Four posts form the sides of two portal frames in an outdoor stand that stores heavy pipe tools. The heaviest tool weighs 1.1 kN, and one post may have to carry all of it.

Heights are from the ground, widths from the stand's middle.
- Foot: welded on a runner whose top is at 31.75 mm and which reaches from 266.7 to 317.5 mm.
- Head: meets a top rail of 50.8 x 31.75 mm tube, set on edge, 635 mm long and mitred at 45 degrees. Its top is at 705 mm, and it has a breather for the whole frame.
- On the right-hand posts, a round tube of 47.6 mm butts on the front or rear face at 115 mm height, 283 mm out.
- On the left-hand posts, a round tube of 47.6 mm butts on the front or rear face at 681 mm height, 283 mm out, across the mitre.
- On the front pair, a shelf rail butts on the inner face from 257 to 308 mm.
- 800 a year.

Strength hardly matters here: 1.1 kN on the 233 mm² of a 50.8 x 31.75 x 1.5 mm tube is under 5 MPa, and as the round tube loads the post's face, 16 mm off its middle and 9 mm toward the stand's middle, bending adds about 10. The joints decide the shape. With the top rail's own section, the two tubes meet wall to wall in the mitre and the corner can be welded all round. On the left-hand posts the seam is ground flush before the round tube goes on, as that covers 45 mm of it. The wide side lies across the stand, where it covers the runner's full width and gives the frame its stiffness against sideways knocks.

The post is sawn from S235 tube, square at the foot and at 45 degrees at the head, and is 673.25 mm long on its outer side. It needs no hole of its own. The open mitre joins its hollow to the rail's, and the rail's breather vents both.

The model, in build123d:

```python
"""Upright, from the middle of its foot, which lies 31.75 mm above the ground and 292.1 mm from the stand's middle; z points up and +x outward."""

from build123d import *

TUBE_W, TUBE_T, TUBE_WALL, TUBE_R = 50.8, 31.75, 1.5, 3
STAND_H = 705
length = STAND_H - TUBE_T
width = TUBE_W
mitres = (False, True)

with BuildPart() as tube:
    with BuildSketch():
        RectangleRounded(width, TUBE_T, TUBE_R)
        RectangleRounded(width - 2 * TUBE_WALL, TUBE_T - 2 * TUBE_WALL, TUBE_R - TUBE_WALL, mode=Mode.SUBTRACT)
    extrude(amount=length)
    if mitres[0]:
        split(bisect_by=Plane((0, 0, width / 2), z_dir=(1, 0, 1)))
    if mitres[1]:
        split(bisect_by=Plane((0, 0, length - width / 2), z_dir=(1, 0, -1)))

result = tube.part
```
